- Stiffens the top cross-piece of a serving robot, which ties two side posts together. People lean on it.
- Load: 200 N downward at mid-span. Do not count on help from the plastic beam beneath.
- Datum: middle of the beam; x across, y fore and aft.
- The beam's flat seat lies between end cheeks 410.6 mm apart, and is 102.3 mm fore and aft.
- Four M5 threads in the post tops at (±194, ±26), 12 mm below the seat.
- A soft mat is bonded on top.
- A stop button stands behind, its head starting at y 68; fingers need room around it.
- Indoors, wiped daily. One a year.

As a beam on its end screws, 388 mm apart, the plate sees 200 × 0.388 / 4 = 19.4 N m. At 106 mm wide and 6 mm thick it carries that with 31 MPa and sags about 2 mm. At 3 mm the stress would be only 122 MPa, but the sag would be near 15 mm, and it would feel broken under a hand. Stiffness therefore sets the thickness.

Aluminium 5052 stands wiping without a coating. The shape is a flat rectangle, so the laser cuts its outline and holes in one go. It leaves sharp edges, though, and the long ones stand just under 2 mm out from the beam, where people lean and reach for the stop button. So after cutting, the outer edges are rounded to 0.5 mm, top and bottom, all the way round. The holes are only deburred. The order must ask for both, as the flat outline that the laser follows shows neither.

Its length of 410 mm leaves 0.3 mm at each cheek. The rear edge at y 53 stays 15 mm clear of the stop button's head. The four holes are 6 mm for M5 screws, half a millimetre more than usual, because plate, beam and two separate posts must all line up. The corners are rounded to 6 mm.

The part in CadQuery (millimetres):

```python
"""Bridge plate."""

import cadquery as cq

BRIDGE_PLATE_W, BRIDGE_PLATE_L, BRIDGE_PLATE_T, BRIDGE_SCREW = 410, 106, 6, (194, 26)
CLEAR = {3: 3.4, 4: 4.5, 5: 5.5, 6: 6.6}


def four(*spots):
    """Each spot in all four quarters."""
    return [(sx * x, sy * y) for x, y in spots for sx, sy in ((1, -1), (1, 1), (-1, 1), (-1, -1))]


BRIDGE_SCREWS = four(BRIDGE_SCREW)

result = (
    cq.Workplane("XY")
    .box(BRIDGE_PLATE_W, BRIDGE_PLATE_L, BRIDGE_PLATE_T, centered=(True, True, False))
    .edges("|Z")
    .fillet(6)
    .faces("<Z or >Z")
    .edges()
    .fillet(0.5)  # hands rest here; the holes are only deburred
    .faces(">Z")
    .workplane(origin=(0, 0, 0))
    .pushPoints(BRIDGE_SCREWS)
    .hole(CLEAR[5] + 0.5)
)
```
